We need a 5-inch class propeller that turns clockwise seen from above, for a quadcopter that should reach 120 km/h. Two go on each aircraft, 3,000 a year.

It sits on a flat seat 12.4 mm across, on an M5 shaft that stands 12.8 mm above the seat. A flanged lock nut, 5.7 mm high and 11.6 mm across, clamps it and must sit fully on the thread. The nearest rotor axes are 148.5 mm away and carry propellers of the same size. The canopy's nose comes to 67.4 mm from the propeller's own axis, seen from above.

At 30,000 rpm it should lift about 16 N for at most 0.19 N m. It meets grass and the odd branch, and customers treat it as a wearing part.

A wearing part with twisted blades calls for moulding, and polycarbonate bends before it breaks.

Three blades sweep 129.4 mm, 19 mm clear of the next disc and, seen from above, 2.7 mm clear of the canopy's nose. At radius 49 the pitch is 97 mm, or 175 km/h without slip at 30,000 rpm.

Spin loads the roots most. About 1.2 g of blade at 30 mm radius pulls with 0.0012 x 0.030 x 3142² = 355 N. On some 22 mm² that is 16 MPa, and bending adds to it. The sections therefore thicken from 1.9 mm at radius 21 to about 3 mm at the hub and run into it with a 0.6 mm blend.

Trailing edges end in a land, 0.9 mm at a third of the radius and 0.5 mm at the tip, because polycarbonate doesn't fill a feather edge.

The hub is 13 mm across and 6.8 mm high, which leaves the nut its thread. Six small pockets from below thin its wall.

The model, in build123d:

```python
"""Propeller CW."""

import functools
import math
from build123d import *

LEAD_IN = 0.3
HUB_D, HUB_H, HUB_BORE, HUB_WAIST, BLADES = 13, 6.8, 5.1, 0.4, 3
ROOT_BLEND = 0.6  # each blade thickens toward the hub and runs into it with this radius
HUB_POCKET = (4.5, 1.4, 4.5)  # circle radius, width, depth
BLADE = [(4.5, (4, 4.4), (-4, 2.1), 3.4, 2.2), (9, (4.6, 4.9), (-3.9, 1.5), 2.7, 1.5), (14, (6.2, 5.6), (-4.6, 0.6), 2.2, 1),
         (21, (7.2, 6), (-5, 0), 1.9, 0.9), (30, (7.4, 5.6), (-4.4, 0.2), 1.75, 0.9), (40, (7.4, 5), (-3.4, 0.7), 1.6, 0.8),
         (49, (7.3, 4.3), (-2.5, 1.2), 1.5, 0.7), (56, (6.9, 3.8), (-1.9, 1.5), 1.4, 0.55), (60, (6.1, 3.4), (-1.7, 1.6), 1.3, 0.5),
         (63, (4.1, 2.9), (-1.5, 1.7), 1.2, 0.5), (64.7, (0.8, 2.2), (-1.5, 1.7), 1, 0.5)]
CAMBER, BLADE_NOSE = 0.04, 0.2  # fractions of the chord
CHORD_STATIONS = (0, 0.01, 0.04, 0.1, 0.2, 0.4, 0.6, 0.8, 0.9, 1)
UP = (Align.CENTER, Align.CENTER, Align.MIN)


def outline(points, mode=Mode.ADD):
    """A polygon through the points, in whichever sense they run."""
    area = sum(a[0] * b[1] - b[0] * a[1] for a, b in zip(points, [*points[1:], points[0]]))
    return Polygon(*(points if area > 0 else points[::-1]), align=None, mode=mode)


def turned(points):
    """Revolves a closed (radius, height) profile about Z, in the part that is being built."""
    revolve(Plane.XZ * Face(Wire.make_polygon([(r, z, 0) for r, z in points])), Axis.Z)


def mean_line(radius, lead, trail, hand, s):
    """The point of a section's cambered mean line at the fraction s of its chord; hand 1 turns anticlockwise seen from above."""
    y, z = (a + s * (b - a) for a, b in zip(lead, trail))
    return Vector(radius, hand * y, z + 4 * CAMBER * math.dist(lead, trail) * s * (1 - s))


def blade_point(radius, lead, trail, thick, land, hand, s, side):
    """On the back (side 1) or face (-1) of an aerofoil with an elliptical nose and a tapering tail.
    The thickness is laid off along the axis at the nose, where the mould parts, and square to the chord at the tail."""
    pitch = math.atan2(lead[1] - trail[1], lead[0] - trail[0])
    tail = (s - BLADE_NOSE) / (1 - BLADE_NOSE)
    depth = thick * math.sqrt(1 - (1 - s / BLADE_NOSE) ** 2) if tail < 0 else thick - (thick - land) * tail ** 4
    way = Vector(0, 0, (1 - s) / math.cos(pitch)) + Vector(0, -hand * math.sin(pitch), math.cos(pitch)) * s
    return mean_line(radius, lead, trail, hand, s) + way * side * depth / 2


def blade_section(row, hand):
    way = [(s, 1) for s in CHORD_STATIONS[::-1]] + [(s, -1) for s in CHORD_STATIONS[1:]]
    points = [blade_point(*row, hand, s, side) for s, side in way]
    return Wire([Edge.make_spline(points, parameters=[-side * math.sqrt(s) for s, side in way]), Edge.make_line(points[-1], points[0])])


@functools.cache
def propeller(hand):
    r, bore, lean = HUB_D / 2, HUB_BORE / 2, 0.1
    circle, width, depth = HUB_POCKET
    with BuildPart() as prop:
        turned([(0, 0), (r - lean, 0), (r, HUB_WAIST), (r - lean, HUB_H), (0, HUB_H)])
        with PolarLocations(0, BLADES):
            add(Solid.make_loft([blade_section(row, hand) for row in BLADE]))
        fillet([e for e in prop.edges().filter_by(GeomType.BSPLINE) if math.hypot(e.center().X, e.center().Y) <= r], ROOT_BLEND)
        with BuildSketch(Plane.XZ):
            outline([(0, 0), (bore + LEAD_IN, 0), (bore, LEAD_IN), (bore, HUB_WAIST), (bore + 0.06, HUB_H), (0, HUB_H)])
        revolve(axis=Axis.Z, mode=Mode.SUBTRACT)
        with PolarLocations(circle, 2 * BLADES, 90 / BLADES):
            Cone(width / 2 + 0.1, width / 2, depth, align=UP, mode=Mode.SUBTRACT)
    return prop.part


result = propeller(-1)
```
